- A visible rail across the front of a laboratory cabinet, between two tall doors below and two short ones above. It ties the side panels together and carries the doors' middle pivots.
- Datum: middle plane, plane of the door faces, ground.
- Side panels: outer faces 355 mm from the middle; front flanges 30 mm wide and 1.5 mm thick, their front 23 mm behind the door faces.
- A shelf's 2 mm front flange lies behind those flanges and is fixed with them, 728 mm above ground and 336 mm either side of the middle.
- Pivot axes: 346 mm either side of the middle, 10 mm behind the door faces, for 5 mm pins 60 mm long that serve upper and lower doors.
- Spacers on the lower doors end at 719.5 mm; those under the upper doors stand at 758 mm.
- Load: upper doors, 2 kg each; the shelf brings 200 N to each end.
- Gloved, wet hands; solvent splashes. 400 a year.

Doors above and below turn on the same two lines, so one pin at each end can serve both. It is pressed through the rail's full 38 mm height and stands out 11 mm at top and bottom. That length of grip keeps it upright, which a folded sheet could not do without added bosses.

The rail is therefore solid: a 6063 bar sawn to 710 mm, 23 mm deep, so that it fills the space from the side flanges to the door faces. Its front is crowned by 3 mm. In aluminium it weighs about 1.8 kg; steel would be nearly three times that.

Each end has two blind M5 threads in the rear face, 23 mm apart in height, so the joint resists the cabinet's leaning sideways as well as its spreading. The threads are 12 mm deep and leave the front unbroken. They lie 10 mm inboard of the pin, with 5 mm of metal between the holes. Cut edges are broken 0.3 mm for the hands, then the rail is powder coated.

The part in build123d (millimetres):

```python
"""Crossrail."""

from build123d import *

UP = (0, 0, 1)
AFT = (0, 1, 0)
SIDES = (-1, 1)
CUT = Mode.SUBTRACT


def at(x, y, z, way=UP):
    """The place of a fastener whose head looks along way."""
    return Plane((x, y, z), z_dir=way).location


HALF = 355
T = 1.5
THICK = 2
TIGHT = 0.03                                    # dowel pins are pressed into holes so much smaller
FRONT = 23
LINE = 336                                      # screw line in the side panels' front flanges
RAIL_LOW, RAIL_HIGH, RAIL_CROWN = 720, 758, 3
PIVOT_X = 346
PIVOT_Y = 10
PIN = 5
RAIL_BOLTS, RAIL_SCREWS = [[at(LINE * s, y, z, AFT) for s in SIDES] for y, z in ((FRONT + T + THICK, 728), (FRONT + T, 751))]
PIVOTS = [(PIVOT_X * s, PIVOT_Y) for s in SIDES]


def rod(d, z0, z1, places=((0, 0),), mode=Mode.ADD):
    with Locations(*places), Locations((0, 0, (z0 + z1) / 2)):
        Cylinder(d / 2, abs(z1 - z0), mode=mode)


def tapped(places, d, core, thread, depth, start=0):
    """Blind threads that begin at start under each place."""
    rod(d, -start, -start - thread, places, CUT)
    rod(core, -start, -start - depth, places, CUT)


with BuildPart() as part:
    with BuildSketch(Plane.YZ):
        with BuildLine():
            Polyline((0, RAIL_LOW), (FRONT, RAIL_LOW), (FRONT, RAIL_HIGH), (0, RAIL_HIGH))
            ThreePointArc((0, RAIL_HIGH), (-RAIL_CROWN, (RAIL_LOW + RAIL_HIGH) / 2), (0, RAIL_LOW))
        make_face()
    extrude(amount=HALF, both=True)
    rod(PIN - TIGHT, RAIL_LOW, RAIL_HIGH, PIVOTS, CUT)
    tapped([at(p.position.X, FRONT, p.position.Z, AFT) for p in RAIL_BOLTS + RAIL_SCREWS], 5, 4.2, 12, 15)

result = part.part
```
